A wafer cassette is lifted by three identical grips, one on top and one upright on each side, so 900 are needed a year. From a datum midway between the feet on the mounting face, each grip meets two M6 threads 60 mm either way, in a 6 mm plate on top and in 20 mm walls at the sides. On the walls, only the bands between 50 and 68 mm from the datum are solid on both sides. The screws must go in from outside, in standard lengths, and may not come out on the inner face of a wall. A gloved hand needs an opening of 90 x 35 mm, and an oven leaves 90 mm of height above the mounting face. The grip takes 200 N, straight outward or along the line of its feet, without permanent set, and sees washing and bakes at 120 °C.

One bent bar gives a smooth grip without joints. I use extruded 6063 with round edges, 26 x 14 mm, bend it soft to a 25 mm centre-line radius and age it to T6. It is then milled, polished and anodised.

The bow is 132 mm long and 57 mm high, which leaves an opening of 104 x 43 mm. Its feet cover 52 to 66 mm from the middle, inside the solid bands.

Counterbores of 13 mm run down the legs to seats 19 mm above the feet. From there a 25 mm screw reaches 6 mm into the plate and a 35 mm screw 16 mm into the wall. A 10 mm wide opening clears the outer side of each seat.

The counterbore leaves only 1.5 mm on the leg's inner side, so the two flanks carry the load. If one leg takes all 200 N, 31 mm above the seat, the stress is 200 x 31 / 370 mm³ = 17 MPa, low for this alloy.

CAD program (OpenSCAD, mm):

```openscad
// Handle. Origin: midway between the feet.

$fn = 192;
eps = 0.01;

HANDLE_L = 132;
HANDLE_H = 57;
BAR_W = 26;
BAR_T = 14;
BEND_R = 25;
LEG_SPAN = HANDLE_L - BAR_T;
BOW_H = HANDLE_H - BAR_T / 2;
HANDLE_SCREWS = 120;
SEAT_D = 13;     // counterbore
SEAT_H = 19;     // its floor above the foot
SEAT_GAP = 10;
M6_CLEAR = 6.6;

leg = LEG_SPAN / 2;

module bar_section() {
    hull()
        for (x = [-1, 1] * (BAR_W - BAR_T) / 2)
            translate([x, 0]) circle(d = BAR_T);
}

module leg_and_bend() {
    translate([0, leg, 0])
        linear_extrude(BOW_H - BEND_R + eps) bar_section();
    translate([0, leg - BEND_R, BOW_H - BEND_R])
        rotate([90, 0, 90])
            rotate_extrude(angle = 90)
                translate([BEND_R, 0]) rotate(90) bar_section();
}

module bow() {
    translate([0, 0, BOW_H])
        rotate([90, 0, 0])
            linear_extrude(2 * (leg - BEND_R + eps), center = true) bar_section();
    for (a = [0, 180])
        rotate(a) leg_and_bend();
}

// Screw hole, counterbore and the gap that opens it outwards
module screw_seat() {
    translate([0, HANDLE_SCREWS / 2, 0]) {
        translate([0, 0, -eps])
            cylinder(d = M6_CLEAR, h = HANDLE_H + 2 * eps);
        translate([0, 0, SEAT_H])
            cylinder(d = SEAT_D, h = HANDLE_H - SEAT_H + eps);
        translate([-SEAT_GAP / 2, 0, SEAT_H])
            cube([SEAT_GAP, BAR_T, HANDLE_H]);
    }
}

difference() {
    bow();
    for (a = [0, 180])
        rotate(a) screw_seat();
}
```
